The deck parts outside air, below, from a drone dock's cabin air. Places are from the dock's centre on the ground.

It rests on a coil at z 256, with M4 threads at x ±165, y 237. In front, a bulkhead's face at y 49 has M4 screws at z 242, x -200, 40 and 200; its 2 mm side lips line the side panels (x ±270) to y 74. Posts start at y 272.5 outside x ±245. The rear panel is at y 280, or 286 within x ±239.

Evaporator, heater and fan, 1 kg together, stand at x 90, 42 and -10, on M4 screws at y 126 and 194. A 25 mm grommet sits at -200, 130, a 7.5 mm hose at 80, 142. Pipes of 6 and 8 mm rise at x 258, y 209 and 150, and enter sideways; the 6 mm one leans forward by 15 degrees. A 6 mm foam mat is glued on beneath. Some rain falls in. 3,000 a year.

One sheet of 2 mm 5052 aluminium, laser-cut with a single fold, does this job: the load is only 1 kg, and the coil holds the rear up.

The outline follows the neighbours closely, because every gap lets the two airs mix. The foam mat overhangs it by 1.5 mm, and closes what is left at the panels. The sheet stays 0.5 mm off the side and rear panels, 1 mm off the bulkhead's lips, and 1 to 4 mm off the posts. The front edge is folded down by 26 mm. That stiffens the span, and gives the bulkhead's three screws a face with pressed-in nuts. The mat leaves two gaps on each side: 4 by 9 mm at the end of the fold, which stops 8 mm short of the sheet's edge, and 2.5 mm beside the post. Plug these with foam.

The pipes can't be threaded through closed holes, so they get slots open to the side, 9 and 11 mm wide, with 1.5 mm free around the 8 mm pipe, and 1.1 mm before and behind the 6 mm one, which leans. The mat grips both pipes, but outside them the slots stay open, by about 1 cm² in all: plug them with foam once the pipes are in. The hose has a 9 mm hole and the grommet its 25 mm. Rain that falls in leaves by two 6 mm weep holes near the rear corners, at x ±215, y 262.

The model, in CadQuery:

```python
"""Cooling deck. Parts the outside air, below, from the cabin's air; rain that falls in leaves by two weep holes."""

import math
import cadquery as cq

BOTH = (1, -1)
CLEAR = {3: 3.4, 4: 4.5, 5: 5.5, 8: 9}  # clearance holes, ISO 273
CLINCH_HOLE = {3: 4.2, 4: 5.4, 5: 6.4}
TRAY_X = 270
SHEET = 2  # this deck, bulkhead and side panels
CHANNEL = 47
CHANNEL_LIP = 27
BULKHEAD = CHANNEL + SHEET
SIDE_X = TRAY_X + SHEET
SIDE_LIP = 27
BODY_Y = 283
PANEL_WALL = 3
FIELD_Y = BODY_Y + 6
FIELD_X = 243
DECK_Z, DECK_END = 256, 271.5
DECK_TOP = DECK_Z + SHEET
ACCUMULATOR_AT = (199, 102)
ACCUMULATOR_R = 16
CONDENSER_Y = 237
EVAPORATOR = (40, 140, 80)
EVAPORATOR_X, HEATER_X, CABIN_FAN_X, HOOD_Y = 90, 42, -10, 160
PORT_L = 14
HOSE_AT = (80, 142)
HOSE_D = 7.5
COLD_Z = 185
DRIER_Z = (100, 150)
COLD_LOW = 118
RISER_X = 258
EVAPORATOR_PORT_X = EVAPORATOR_X + EVAPORATOR[0] / 2 + PORT_L
COLD_Y = (ACCUMULATOR_AT[1], 150)
LIQUID = ([(233, CONDENSER_Y, DRIER_Z[1]), (RISER_X, CONDENSER_Y, DRIER_Z[1]), (RISER_X, 200, 292), (EVAPORATOR_PORT_X, 200, 292)], 6)
SUCTION = ([(ACCUMULATOR_AT[0] + ACCUMULATOR_R + PORT_L, COLD_Y[0], COLD_Z), (RISER_X, COLD_Y[0], COLD_Z), (RISER_X, COLD_Y[0], COLD_LOW), (RISER_X, COLD_Y[1], COLD_LOW),
            (RISER_X, COLD_Y[1], 312), (EVAPORATOR_PORT_X, COLD_Y[1], 312)], 8)

DECK_WEEPS = [(s * 215, 262) for s in BOTH]
DECK_SCREWS = [(x, DECK_Z - 14) for x in (-200, 40, 200)]
DECK_TOP_SCREWS = [(s * 165, CONDENSER_Y) for s in BOTH]
DECK_GROMMET = (-200, 130)
DECK_UNIT_SCREWS = [(x, HOOD_Y + s * 34) for x in (EVAPORATOR_X, HEATER_X, CABIN_FAN_X) for s in BOTH]


def deck_plan(front):
    """The deck's outline, which follows side panels, posts and rear panel."""
    x, clear = TRAY_X - 3, CHANNEL + CHANNEL_LIP + 1
    wall, post, field = TRAY_X - 0.5, SIDE_X - SIDE_LIP - 4, FIELD_X - 5
    panel, back = BODY_Y - PANEL_WALL - 0.5, FIELD_Y - PANEL_WALL - 0.5
    half = [(x, front), (x, clear), (wall, clear), (wall, DECK_END), (post, DECK_END), (post, panel), (field, panel), (field, back)]
    return [*half, *[(-u, v) for u, v in half[::-1]]]


def riser_slot(pipe, z, play):
    """Open toward the side, from which the liquid or the suction pipe is slid in."""
    (*_, low, high, _), d = pipe
    y = low[1] + (high[1] - low[1]) * (z - low[2]) / (high[2] - low[2])
    return (
        cq.Workplane("XY", origin=(RISER_X - (d + play) / 2 + 20, y, DECK_Z))
        .rect(40, d + play)
        .extrude(SHEET)
        .edges("|Z")
        .fillet((d + play) / 2 - 0.5)
    )


t = SHEET
x, front = TRAY_X - 3, BULKHEAD + 2 * t

plate = (
    cq.Workplane("XY", origin=(0, 0, DECK_Z))
    .polyline(deck_plan(front))
    .close()
    .extrude(t)
    .edges("|Z and >Y")
    .fillet(2)
    .faces("<X or >X")
    .edges("|Z and >Y")
    .fillet(3)
)

# a square bend of inside radius t along the front edge
bend_z = DECK_TOP - 2 * t
c = math.sqrt(0.5)
flange = (
    cq.Workplane("YZ", origin=(8 - x, 0, 0))
    .moveTo(front, DECK_TOP)
    .threePointArc((front - 2 * t * c, bend_z + 2 * t * c), (front - 2 * t, bend_z))
    .lineTo(front - 2 * t, DECK_TOP - 26)
    .lineTo(front - t, DECK_TOP - 26)
    .lineTo(front - t, bend_z)
    .threePointArc((front - t * c, bend_z + t * c), (front, DECK_Z))
    .close()
    .extrude(2 * (x - 8))
)

deck = plate.union(flange)
for pipe in (LIQUID, SUCTION):
    deck = deck.cut(riser_slot(pipe, DECK_Z + t / 2, 3))

deck = (
    deck.faces("<Y")
    .workplane(origin=(0, 0, 0))
    .pushPoints(DECK_SCREWS)
    .hole(CLINCH_HOLE[4], t)
)
deck = (
    deck.faces(">Z")
    .workplane(origin=(0, 0, 0))
    .pushPoints(DECK_UNIT_SCREWS + DECK_TOP_SCREWS)
    .hole(CLEAR[4], t)
    .pushPoints([DECK_GROMMET])
    .hole(25, t)
    .pushPoints([HOSE_AT])
    .hole(HOSE_D + 1.5, t)
    .pushPoints(DECK_WEEPS)
    .hole(6, t)
)

result = deck
```
